- Closes the place where a cable leaves a robot joint's cap, and holds the cable against pulling.
- Eight per robot, 480 a year.
- Datum: the joint face between cap and hood, which runs through the cable's axis; x outward along the cable.
- Cap: a plinth 26 × 20 mm with R8 corners, centred on the datum, with half of the cable's seat in it. A window 9 × 16 mm, centred at x −3.5, passes the plug; cores turn up through it into the jacket.
- Pilot holes for 2.2 × 9.5 mm tapping screws at (6.5, ±6.6).
- Cable: 5.5 or 4.5 mm, in a slit rubber sleeve 8 mm outside and 9 mm long, from x 2.5 to 11.5.
- The cable flexes with every move of the arm.

Splitting the seat through the cable's axis lets a lead be fitted with its plug on: pass the plug through the window, lay the cable in, close the hood. It is a thumb-sized piece with a shaped inside, so it is printed in PA12 along with the robot's other small covers.

The outline repeats the plinth. The sleeve's seat is 7.5 mm across for an 8 mm sleeve, so closing the hood takes 0.25 mm out of the rubber's wall all round, and that grips the jacket. A 6.1 mm lip at each end of the seat keeps the sleeve from sliding out.

The height of 5.5 mm leaves 1.75 mm over the sleeve and 2 mm over the hollow above the window. The screws stand beside the sleeve, where they squeeze it directly. Their heads sink 1.5 mm, which leaves 5.5 mm of thread in the cap. The upper edges are rounded to 2 mm.

The mouth where the cable leaves, at x 13, is rounded to 1 mm. A 5.5 mm jacket has 0.3 mm of play all round in the 1.5 mm long lip, so it would bear on a sharp edge there once it bends by about 11°, and every move of the arm would rub it. The round opens the mouth to 6.9 mm at the face. It is centred 0.8 mm behind the face, so a blunt edge is left, which the jacket reaches only when it bends past 40°. The plinth's half of the mouth needs the same round, and that is asked of the cap's designer.

The part in FreeCAD (millimetres):

```python
"""Port hood. Closes a cap's window; its two screws squeeze a slit sleeve on the cable."""

import math
import FreeCAD as App
import Part
from FreeCAD import Vector

PORT = (26, 20)
PORT_R = 8
PORT_H = 5.5
PORT_WINDOW, PORT_WINDOW_X, PORT_SCREWS = (9, 16), -3.5, (6.5, 6.6)  # the window passes the cable's plug
SLEEVE_D, SLEEVE_L, SLEEVE_AT = 7.5, 9, 2.5
LOOP_D = 5.5
MOUTH_R = 1  # rounds the edge that the cable bends over


def rounded_box(size, radius, low, high, x=0):
    box = Part.makeBox(size[0], size[1], high - low, Vector(x - size[0] / 2, -size[1] / 2, low))
    upright = [e for e in box.Edges if abs(e.Vertexes[0].Z - e.Vertexes[1].Z) > 0.01]
    return box.makeFillet(radius, upright)


def port_room(low, high):
    """The window for the plug and the cores, and the seat of the sleeve between two lips."""
    lip, end = LOOP_D + 0.6, SLEEVE_AT + SLEEVE_L
    flare, mouth = lip + 3 * MOUTH_R, PORT[0] / 2 + 0.2  # the round runs out just beyond the face, which keeps the cut clean
    window = rounded_box(PORT_WINDOW, 2.5, low, high, PORT_WINDOW_X)

    round_start = Vector(mouth - MOUTH_R, lip / 2, 0)
    round_end = Vector(mouth, lip / 2 + MOUTH_R, 0)
    round_middle = Vector(mouth - MOUTH_R + MOUTH_R * math.sqrt(0.5), lip / 2 + MOUTH_R - MOUTH_R * math.sqrt(0.5), 0)
    outline = Part.makePolygon([
        round_end,
        Vector(mouth, flare / 2, 0),
        Vector(PORT[0], flare / 2, 0),
        Vector(PORT[0], 0, 0),
        Vector(0, 0, 0),
        Vector(0, lip / 2, 0),
        Vector(SLEEVE_AT, lip / 2, 0),
        Vector(SLEEVE_AT, SLEEVE_D / 2, 0),
        Vector(end, SLEEVE_D / 2, 0),
        Vector(end, lip / 2, 0),
        round_start,
    ])
    arc = Part.Arc(round_start, round_middle, round_end).toShape()
    seat = Part.Face(Part.Wire(outline.Edges + [arc])).revolve(Vector(0, 0, 0), Vector(1, 0, 0), 360)
    return window.fuse(seat)


def port_hood_holes():
    holes = []
    for y in (-PORT_SCREWS[1], PORT_SCREWS[1]):
        holes.append(Part.makeCylinder(2.4 / 2, PORT_H, Vector(PORT_SCREWS[0], y, 0)))
        holes.append(Part.makeCylinder(4.6 / 2, 1.5, Vector(PORT_SCREWS[0], y, PORT_H - 1.5)))
    return holes


hood = rounded_box(PORT, PORT_R, 0, PORT_H)
hood = hood.makeFillet(2, [e for e in hood.Edges if e.CenterOfMass.z > PORT_H - 0.01])
hood = hood.cut(port_room(-1, PORT_H - 2))
for hole in port_hood_holes():
    hood = hood.cut(hole)

result = hood.removeSplitter()
Part.show(result)
```
